- Last gear reduction of a toy car, 24:1; it must also stop the car rolling back on a ramp with the power off.
- Turns an acetal wheel with straight teeth: 24 teeth, module 1, 20°, 3.7 mm wide, shortened to 25.5 mm over the tips, its axis 16 mm above this one and square to it.
- Driven by a cross axle, 4.7 mm over arms 1.8 mm thick, that is located elsewhere and can shift 0.3 mm either way.
- Lies between two fixed walls 16.1 mm apart with 4.9 mm holes; these take the thrust. Free room round the axis: 5.4 mm above, 5.8 mm below.
- Up to 1,000 rpm, both directions, dry. A belt limits the wheel to about 20 N mm.
- 20,000 a year, from a mould with four slides at most.

One start gives 24:1 in a single step. The wheel's pitch radius is 12 mm, which leaves 4 mm for the worm: a lead of 3.14 mm on an 8 mm pitch circle, or 7.1°. That holds against back-driving while friction stays above about 0.12. Dry nylon on acetal can be as low as 0.1, but the worm's end also rubs on the wall, at a radius of 2.45 mm or more. With the same friction there, 4 x 0.125 / (4 / 0.94 + 2.45) = 0.075 is enough.

The worm is 15.8 mm long and floats on its axle, with 0.3 mm between the walls. Its bore is 0.15 mm wide of the axle, so the thrust of 20 / 12 = 1.7 N goes into the walls and never into the axle's other parts.

The wheel's teeth are straight, not cut to the helix angle, so the thread is thinned to 1.35 mm to let them pass. Its thin ends are taken off.

Nylon runs dry on acetal. Four slides form the thread. The bore is straight over its middle 3.2 mm and opens toward both ends, so a core draws from each side. The gate is sunk by the bore, facing the wall's hole.

The model, in build123d:

```python
"""Worm. Single start, right-handed; it floats on its axle between the housing's thrust walls.
Z is the worm's own axis, with the origin at mid-length; the wheel, which is above it in the car, lies to one side here."""

import functools
import math
from build123d import *

PITCH = 8.0
GAP = 0.1  # each end of the worm stands this far inside a length of two pitches; also a small overlap for cuts
DRAFT = 0.5
AXLE_D, AXLE_ARM = 4.7, 1.8  # cross axle
AXLE_GRIP = 0.02  # a bore that grips is this much narrower than the axle, and has crush ribs; the worm's slides and has none
AXLE_SLIP = 0.15  # the worm's bore is this much wider than the axle
AXLE_LAND = 3.2  # a long bore is straight over this length and has draft beyond it
BITE = 0.1  # a crush rib stands this far into the axle
GRIP_AT, GRIP_H, GRIP_FLANK, GRIP_RAMP = 1.55, 0.3, 0.2, 1.2
CRUSH_RIB = (0.05, 1.2, BITE)
LEAD_IN = 0.3
GATE_SINK = 0.5  # a pin gate on a face that runs or seats is sunk by the height of its stub
BUSH_D = 7.4
MODULE, PRESSURE = 1.0, 20
WORM_D, WORM_ROOT_D, WORM_PITCH_D = 9.8, 6.2, 8.0
WORM_L = 2 * PITCH - 2 * GAP
WORM_LEAD = math.pi * MODULE
WORM_THREAD = 1.35  # thinned to pass the wheel's straight teeth
RUN_OUT, RUN_OUT_L = (170, 305), 1.1  # the thin end of the thread is taken off between these angles
LEAN = math.tan(math.radians(DRAFT))


def outline(plane, *points):
    with BuildSketch(plane) as sketch:
        with BuildLine():
            Polyline(*points, close=True)
        make_face()
    return sketch.sketch


def drafted(sketch, length, angle=DRAFT):
    """A sketch on any plane, extruded so that it narrows by the draft; a negative length goes the other way."""
    solids = []
    for face in sketch.faces():
        place = Plane(face.center(), z_dir=face.normal_at()).location
        solid = Solid.extrude_taper(face.moved(place.inverse()), (0, 0, abs(length)), angle)
        solids.append((solid if length > 0 else solid.mirror(Plane.XY)).moved(place))
    return Part(solids)


def cross(arm=AXLE_ARM, span=AXLE_D):
    with BuildSketch() as sketch:
        Rectangle(2 * span, arm)
        Rectangle(arm, 2 * span)
        Circle(span / 2, mode=Mode.INTERSECT)
    return sketch.sketch


@functools.cache
def grips(wide, long, bite):
    """Four ramped ribs on the flats of the arms that lie along X."""
    foot_w, foot_l = wide + 2 * GRIP_FLANK, long + 2 * GRIP_RAMP
    with BuildPart() as ribs:
        with GridLocations(2 * GRIP_AT, 0, 2, 1):
            with Locations((0, bite - (AXLE_ARM + GRIP_H) / 2, 0)):
                Wedge(foot_w, GRIP_H, foot_l, GRIP_FLANK, GRIP_RAMP, foot_w - GRIP_FLANK, foot_l - GRIP_RAMP)
        mirror(about=Plane.XZ)
    return ribs.part


@functools.cache
def cross_bore(length, land=None, fit=-AXLE_GRIP, grip=CRUSH_RIB, grip_at=0.0):
    """The bore for a cross axle, along Z about the origin, with a lead-in at each mouth and, unless `grip` is None, ribs that grip.
    It is straight over `land` (from, to), or all through, and opens by the draft beyond it; a land that starts below the bore leaves it blind there."""
    low, high = land or (-length / 2, length / 2)
    with BuildPart() as bore:
        with Locations((0, 0, max(low, -length / 2))):
            add(extrude(cross(AXLE_ARM + fit, AXLE_D + fit), high - max(low, -length / 2), mode=Mode.PRIVATE))
        for way, reach in ((1, length / 2 - high), (-1, length / 2 + low)):
            grow, mouth = fit + 2 * reach * LEAN, Pos(0, 0, way * length / 2)
            if reach > 0:
                add(drafted(mouth * cross(AXLE_ARM + grow, AXLE_D + grow), -way * reach))
            if reach >= 0:
                add(drafted(mouth * cross(AXLE_ARM + grow + 2 * LEAD_IN, AXLE_D + grow + 2 * LEAD_IN), -way * (LEAD_IN + GAP), 45))
        if grip:
            with Locations((0, 0, grip_at)):
                add(grips(*grip), mode=Mode.SUBTRACT)
    return bore.part


def hub_gate_pocket(length):
    """Sinks one of the four lobes between a cross bore's arms, at the upper end of a hub; the gate lies there."""
    with BuildPart() as pocket:
        with Locations((AXLE_ARM / 2 - GAP, AXLE_ARM / 2 - GAP, length / 2 - GATE_SINK)):
            Box(BUSH_D / 2 - AXLE_ARM / 2, BUSH_D / 2 - AXLE_ARM / 2, GATE_SINK, align=Align.MIN)
    return pocket.part


turns = math.ceil(WORM_L / WORM_LEAD / 2) + 1

def groove(radius):
    return (WORM_LEAD - WORM_THREAD) / 2 + (radius - WORM_PITCH_D / 2) * math.tan(math.radians(PRESSURE))

root, out = WORM_ROOT_D / 2, WORM_D / 2 + LEAD_IN
with BuildPart() as cutter:
    with BuildLine() as helix:
        Helix(WORM_LEAD, WORM_LEAD, WORM_PITCH_D / 2)
    sweep(outline(Plane.XZ, (root, -groove(root)), (out, -groove(out)), (out, groove(out)), (root, groove(root))), helix.wire(), is_frenet=True)
with BuildPart() as blunt:
    with BuildSketch(Plane.XZ):
        with Locations((root + GAP / 2, WORM_L / 2 - RUN_OUT_L)):
            Rectangle(WORM_D / 2, 2 * RUN_OUT_L, align=Align.MIN)
    revolve(axis=Axis.Z, revolution_arc=RUN_OUT[1] - RUN_OUT[0])
with BuildPart() as piece:
    Cylinder(WORM_D / 2, WORM_L, rotation=(0, 0, 45))
    for k in range(-turns, turns):
        with Locations((0, 0, (k + 0.5) * WORM_LEAD)):
            add(cutter.part, mode=Mode.SUBTRACT)
    with Locations(Rot(0, 0, RUN_OUT[0]), Rot(180, 0, RUN_OUT[0])):
        add(blunt.part, mode=Mode.SUBTRACT)
    add(cross_bore(WORM_L, (-AXLE_LAND / 2, AXLE_LAND / 2), AXLE_SLIP, None), mode=Mode.SUBTRACT)
    add(hub_gate_pocket(WORM_L), mode=Mode.SUBTRACT)

result = piece.part
```
